- Two of these pass the motor's torque to a centrifuge rotor that is dropped on at any angle. As the rotor comes down, they must find their holes without help.
- Each is held in a 5 mm through bore in the drive head's flange, 25.5 mm from the axis. The flange is 20 mm thick, and its top lies 2 mm below the seated rotor's lower face.
- That face has a ring of 20 holes on the same radius, 5.5 mm wide and 9.5 mm deep. Their 90° countersinks are 8.5 mm wide and run into each other at 8.0 mm pitch.
- The spindle turns freely when the motor is off.
- Torque is 750 W / 440 rad/s = 1.7 N m. One pin may carry it alone: 1.7 / 0.0255 = 67 N.
- Condensation and 70% ethanol reach the pins.
- 6,000 a year are needed.

The countersinks leave only sharp ridges between them. A pointed pin therefore always lands on a slope, and the rotor's weight turns the spindle until the pin drops in.

- **Point:** 3 mm long and 0.2 mm wide at its tip. Its sides are steeper than the countersink, so the tip touches first and slides down.
- **Length:** 22 mm, with 12 mm pressed into the flange. The pin enters the rotor by 8 mm and stops 1.5 mm short of the hole's end, so it never holds the rotor off its seat. About 3.5 mm of full diameter lies in the straight hole and carries the torque.
- **Diameter:** 5.02 mm, a press fit in the bore, with a small lead-in at the foot. In the rotor's hole it has 0.24 mm a side.
- **Strength:** with 67 N at most 7 mm above the flange, bending gives 67 × 7 / 12.4 = 38 MPa.

It is turned from 17-4PH, which resists the wet and is far stronger than this load needs.

The model, in CadQuery:

```python
"""Torque pin."""

import cadquery as cq

TORQUE_PIN = [(0.1, 22), (2.51, 19), (2.51, 0.6), (2.2, 0)]
profile = [(0, TORQUE_PIN[0][1]), *TORQUE_PIN, (0, 0)]

result = (
    cq.Workplane("XZ")
    .polyline(profile)
    .close()
    .revolve(360, (0, 0, 0), (0, 1, 0))
)
```
